The rotor core of our servo motor is a 66 mm stack of 132 sheets, and you are to design the sheet. We use 660,000 a year and want to pay for one die only.

The shaft seat is 30.07 across, with a keyway 6 wide whose floor lies 12.8 from the axis. Retaining compound fills the play. The core passes 34.5 Nm to the shaft.

Outside sit two rows of ten arc magnets, one row on each half of the stack. Each magnet covers 32° and has an inner radius of 32.04, which includes 0.04 for glue. The rear row must stand 3° round from the front row, to calm the torque ripple. Magnets push each other sideways while the glue sets, so they need locating.

The motor starts and stops constantly: keep the inertia low.

One die must give two magnet positions. I set the poles 1.5° to one side of the key tab; turned over, the same sheet has them 1.5° to the other side, which makes the 3°.

The sheet is 0.5 mm M400-50A, 64 across, with a 30.12 bore that slides over the seat. The tab is 5.9 wide and reaches to 13.1 from the axis, 0.3 clear of the keyway's floor. Even without compound it would see only 34.5 / 0.0141 / 132 = 19 N a sheet, about 30 MPa on the flat of its flank.

Ten ribs, 1.8 wide and 0.8 high, stand in the gaps between magnets with about 0.2 to spare on each side, and hold them in place for gluing.

Ten 9.5 mm holes take out 28 % of the iron. They lie under the middle of each magnet, where the flux parts to both sides, so they cost little torque.

The part in FreeCAD (millimetres):

```python
"""Rotor lamination. Its poles stand half the row offset beside its key tab, so that turned over it gives the second row"""

import FreeCAD as App
import Part
from FreeCAD import Vector

POLES = 10
SHEET = 0.5
PUNCH_R = 0.4
CORE_D, CORE_BORE = 64, 30.12
CORE_HOLE, CORE_HOLE_PCD = 9.5, 45
TAB_W = 5.9
TAB_TIP = 13.1
POLE_RIB = (1.8, 0.8)
ROW_OFFSET = 3  # degrees between the magnet rows: half a cogging period
FIRST_POLE = 90 + ROW_OFFSET / 2

ORIGIN = Vector(0, 0, 0)
Z = Vector(0, 0, 1)


def rounded_plate(length, width, corner):
    plate = Part.makeBox(length, width, SHEET, corner)
    upright = [e for e in plate.Edges if e.BoundBox.ZLength > SHEET / 2]
    return plate.makeFillet(PUNCH_R, upright)


rib = rounded_plate(2 * POLE_RIB[1], POLE_RIB[0],
                    Vector(CORE_D / 2 - POLE_RIB[1], -POLE_RIB[0] / 2, 0))
hole = Part.makeCylinder(CORE_HOLE / 2, SHEET, Vector(CORE_HOLE_PCD / 2, 0, 0))

ribs = []
cuts = []
for i in range(POLES):
    angle = FIRST_POLE + i * 360 / POLES
    ribs.append(rib.rotated(ORIGIN, Z, angle + 180 / POLES))
    cuts.append(hole.rotated(ORIGIN, Z, angle))

# the bore's seam lies under the tab
cuts.append(Part.makeCylinder(CORE_BORE / 2, SHEET).rotated(ORIGIN, Z, 90))

tab = rounded_plate(TAB_W, 3, Vector(-TAB_W / 2, TAB_TIP, 0))

lamination = Part.makeCylinder(CORE_D / 2, SHEET).multiFuse(ribs)
lamination = lamination.cut(cuts).fuse(tab).removeSplitter()

result = lamination
Part.show(result)
```
